Grease must not creep out along the output shaft of a small servo actuator, and dust must not get in. The seal sits in an 18.99 mm bore in front of a ball bearing; taking the front face of the bearing's fixed outer ring (16 bore, 19 outside) as datum, the bore is open for 1.45 mm ahead, and the seal may not stand out of it. Through it passes a ground steel collar, 11 across, with a 0.3 chamfer at its front end, level with the end of the bore; the bearing's inner ring, 11.2 across, turns with it 0.05 behind the datum, at up to 50 rpm. We need 2,000 a year, and our moulds scatter by 0.2 on the diameter.

There is only 1.45 mm of depth, too little for a stock seal with a spring, so I mould a plain ring 1.4 thick in NBR, which stands grease. At 50 rpm the collar's surface moves at 29 mm/s, so heat is no concern.

The lip is moulded at 10.5 for the 11 collar. If the mould comes out 0.2 large, 0.3 of grip remains. A shallow recess in the front face thins the web to about 0.8, so the lip can give, and it narrows to a 0.3 wide edge. That edge lies behind the collar's chamfer, on the full diameter.

The outer part rests flat on the bearing's fixed ring. Inside 16 mm the rear face slopes away, so the rubber doesn't touch the turning inner ring. The outside is 18.93, which leaves a thin gap for adhesive, 0.03 all round. The moulds scatter by more than that. A ring 0.2 large is 0.14 over the bore and, being rubber, goes in squeezed; one 0.2 small leaves 0.13 all round, so the adhesive must be a thick one that fills such a gap.

CAD program (build123d, mm):

```python
"""Lip seal.  It lies on the front bearing's outer ring, and its lip runs on the shaft's collar.

z = 0 is the seal's front face and Z points to the rear, so the datum, the front face of the bearing's outer ring, is at z = 1.4.
"""

import math
from build123d import *

EDGE, LEAD_IN = 0.2, 0.3
GLUE_GAP = 0.06
HOUSING_GRIP = 0.012
SHAFT_COLLAR_D = 11
BEARING_D = 19
BEARING_SEAT_D = BEARING_D - HOUSING_GRIP
OUTER_RING_BORE = 16
LIP_SEAL_T, LIP_SEAL_STEP_D, LIP_SEAL_GROOVE_D, LIP_SEAL_GROOVE, LIP_GRIP = 1.4, 16, 14, 0.4, 0.5


def chamfered(corners):
    """The points (diameter, z) of a turned outline; a third number breaks that corner by so much."""
    points = []
    for before, here, after in zip([corners[-1], *corners], corners, [*corners[1:], corners[0]]):
        if len(here) == 2:
            points.append(here)
            continue
        for other in (before, after):
            dr, dz = (other[0] - here[0]) / 2, other[1] - here[1]
            share = here[2] / math.hypot(dr, dz)
            points.append((here[0] + 2 * dr * share, here[1] + dz * share))
    return points


def half_section(corners):
    """The sketch that is revolved about Z."""
    with BuildSketch(Plane.XZ) as section:
        with BuildLine():
            Polyline([(d / 2, z) for d, z in chamfered(corners)], close=True)
        make_face()
    return section.sketch


LIP_SEAL_D, LIP_SEAL_BORE = BEARING_SEAT_D - GLUE_GAP, SHAFT_COLLAR_D - LIP_GRIP
LIP_SEAL_CORNERS = [
    (LIP_SEAL_BORE, LIP_SEAL_GROOVE), (LIP_SEAL_GROOVE_D - 2 * LIP_SEAL_GROOVE, LIP_SEAL_GROOVE), (LIP_SEAL_GROOVE_D, 0.1), (LIP_SEAL_STEP_D, 0.1), (LIP_SEAL_STEP_D, 0),
    (LIP_SEAL_D, 0, EDGE), (LIP_SEAL_D, LIP_SEAL_T), (OUTER_RING_BORE, LIP_SEAL_T), (SHAFT_COLLAR_D + 1, LIP_SEAL_T - 0.2), (LIP_SEAL_BORE, LIP_SEAL_GROOVE + LEAD_IN)]

with BuildPart() as seal:
    revolve(half_section(LIP_SEAL_CORNERS), Axis.Z)

result = seal.part
```
